Near the elbow of a robot arm, six countersunk screws show round the upper arm's tube. We want one side of it covered, in line with the housing above. 120 a year.

Positions run along the tube from the shoulder axis; heights are square to the tube, from its centre line. The tube is round, 66 mm across, and ends at 363. The screws sit at 348. From 363 on, the elbow housing is 72 mm across. At 215 and 315, on the top line, the tube has M3 threads. They go right through its 4 mm wall into the dry inside, where the arm's cables run.

The opposite side already has a cover, 72 mm across, which reaches up to height -6.6. Its lower edge slants from 350 at height -30 to 288 at height -8.4. Yours should carry on that slant.

It bears no load but knocks, gets wet with detergent, and must come off while the elbow and the other cover stay on.

Since housing and cover are both 72 mm across, the shape is a half shell of 72 mm over a 66 mm tube. Printed in PA12 and painted, it needs no mould, and the slanted edge is free.

The bore is 66.6 mm, which leaves a 2.7 mm wall and 0.3 mm of play for paint. The shell ends 0.6 mm short of the elbow housing, and its long edges stop at height -6, the same gap from the other cover. Its lower edge continues the slant up to 178 at height 30.

The shell reaches past the tube's middle, so a round bore would hook under it. Below the centre line the inside walls therefore run straight down, and the piece slides on and off sideways with the elbow in place.

Two M3 x 6 button screws hold it. They reach 3.5 mm into the tube's 4 mm wall, so they stay clear of the cables. Medium threadlocker, renewed each time they go in, keeps water out of the arm. Under each, an 8 mm pad fills the play and bears on the tube, so tightening does not bend the shell. A shallow flat seats each head.

The model, in build123d:

```python
"""Arm fairing. Grey half shell that carries the elbow housing's line down one side of the tube, over four of its six countersunk screws."""

from collections import namedtuple
from build123d import *

SLOT_TRAVEL = 1  # of a dowel that only clocks a piece, toward the pilot or the pin that centres it
PITCH = {2: 0.4, 2.5: 0.45, 3: 0.5, 4: 0.7, 5: 0.8, 6: 1, 8: 1.25, 10: 1.5}
CLEAR = {2: 2.4, 2.5: 2.9, 3: 3.4, 4: 4.5, 5: 5.5, 6: 6.6, 8: 9, 10: 11}
SUNK_HEAD, SINK = 2.24, 0.06  # ISO 10642: head, and its depth under the face, in thread diameters
DRILL_POINT = 0.18  # length of a 140 degree point, in diameters
DOWN = (Align.CENTER, Align.CENTER, Align.MAX)
Holes = namedtuple("Holes", "kind d depth at through", defaults=[False])  # kind: drill, spot, ream, tap, sunk or slot; each place's z points out of the mouth, and its x along a slot
Screws = namedtuple("Screws", "norm d length at")
UPPER_ARM = 415
ELBOW_SPLIT = -6
ELBOW_SEAM = 52
TUBE_D = 66
SLEEVE_D = 72
TUBE_END = UPPER_ARM - ELBOW_SEAM
QUILL = ((350, -30), (178, 30))  # slanted lower edge of the upper arm's covers


def raised(places, by):
    return [place * Pos(0, 0, by) for place in places]


def frame(origin, x, z):
    return Plane(origin, x_dir=x, z_dir=z).location


def half_section(points):
    """The section of a round piece from (diameter, z) or (diameter, z, chamfer)."""
    with BuildSketch(Plane.XZ) as section:
        Polygon(*broken(points), align=None)
    return section.sketch


def broken(points):
    """(radius, z) of a half section's corners, with their chamfers."""
    spots, out = [Vector(p[0] / 2, p[1]) for p in points], []
    for k, point in enumerate(points):
        here = spots[k]
        out += [here + (other - here).normalized() * point[2] for other in (spots[k - 1], spots[(k + 1) % len(spots)])] if len(point) > 2 else [here]
    return [(p.X, p.Y) for p in out]


def tap_drill(d):
    return round((d - PITCH[d]) * 20 + 0.1) / 20


def ream_drill(d):
    return round((d - 0.2) * 20) / 20


def drilled_depth(holes):
    """Depth of a hole's full diameter."""
    return holes.depth + (0 if holes.through else {"tap": 1.6 * PITCH.get(holes.d, 0), "ream": 0.6}.get(holes.kind, 0))


def cutter(holes):
    """The section of what one hole takes out."""
    d, depth, end = holes.d, holes.depth, drilled_depth(holes)
    core = {"tap": lambda: tap_drill(d), "ream": lambda: ream_drill(d), "sunk": lambda: CLEAR[d]}.get(holes.kind, lambda: d)()
    if holes.kind == "sunk":
        mouth = (SUNK_HEAD + 2 * SINK) * d
        return half_section([(0, 0.3), (mouth + 0.6, 0.3), (core, (core - mouth) / 2), (core, -end), (0, -end)])
    if holes.through or holes.kind == "spot":
        return half_section([(0, 0), (d, 0), (d, -end), (0, -end)])
    step = [(d, -depth), (core, -depth)] if core < d else []
    return half_section([(0, 0), (d, 0), *step, (core, -end), (0, -end - DRILL_POINT * core)])


def slot_outline(width):
    with BuildSketch() as slot:
        SlotCenterToCenter(SLOT_TRAVEL, width)
    return slot.sketch


def bore(patterns):
    """Cuts these hole patterns into the part being built."""
    for holes in patterns:
        tool = extrude(slot_outline(holes.d), -holes.depth, mode=Mode.PRIVATE) if holes.kind == "slot" else revolve(cutter(holes), Axis.Z, mode=Mode.PRIVATE)
        with Locations(*holes.at):
            add(tool, mode=Mode.SUBTRACT)


def clearance(d, depth, at):
    return Holes("drill", CLEAR[d], depth, at, True)


TUBE_MOUTH = frame((TUBE_END, 0, 0), (0, 0, 1), (1, 0, 0))  # end of the upper arm's tube, looking at the elbow
COVER_SCREWS = Screws("ISO7380", 3, 6, [Pos(x, 0, 0) * Rot(turn, 0, 0) * Pos(0, 0, SLEEVE_D / 2 - 0.5) for x, turn in ((215, 0), (315, 0))])


def quill(start):
    """Side outline of the covers round the upper arm's top, from their slanted edge up to x = start."""
    (outer_x, outer_z), (inner_x, inner_z) = QUILL
    with BuildSketch(Plane.XZ) as side:
        Polygon((outer_x, -50), (start, -50), (start, 50), (inner_x, 50), (inner_x, inner_z), (outer_x, outer_z), align=None)
    return side.sketch


with BuildPart() as fairing:
    with Locations(TUBE_MOUTH * Pos(0, 0, -0.6)):
        Cylinder(SLEEVE_D / 2, 200, align=DOWN)
        Cylinder(TUBE_D / 2 + 0.3, 200, align=DOWN, mode=Mode.SUBTRACT)
    with Locations(*raised(COVER_SCREWS.at, -0.5)):
        Cylinder(4, (SLEEVE_D - TUBE_D) / 2 - 1, align=DOWN)  # pads that bear on the tube
    extrude(quill(UPPER_ARM), 50, both=True, mode=Mode.INTERSECT)
    split(bisect_by=Plane.XY.offset(ELBOW_SPLIT), keep=Keep.TOP)
    with Locations(TUBE_MOUTH):
        Box(2 * abs(ELBOW_SPLIT), TUBE_D + 0.6, 200, align=(Align.MAX, Align.CENTER, Align.MAX), mode=Mode.SUBTRACT)  # straight flanks, so that it slides on
    bore([Holes("spot", 6.5, 2, raised(COVER_SCREWS.at, 2)), clearance(COVER_SCREWS.d, 4, COVER_SCREWS.at)])

result = fairing.part
```
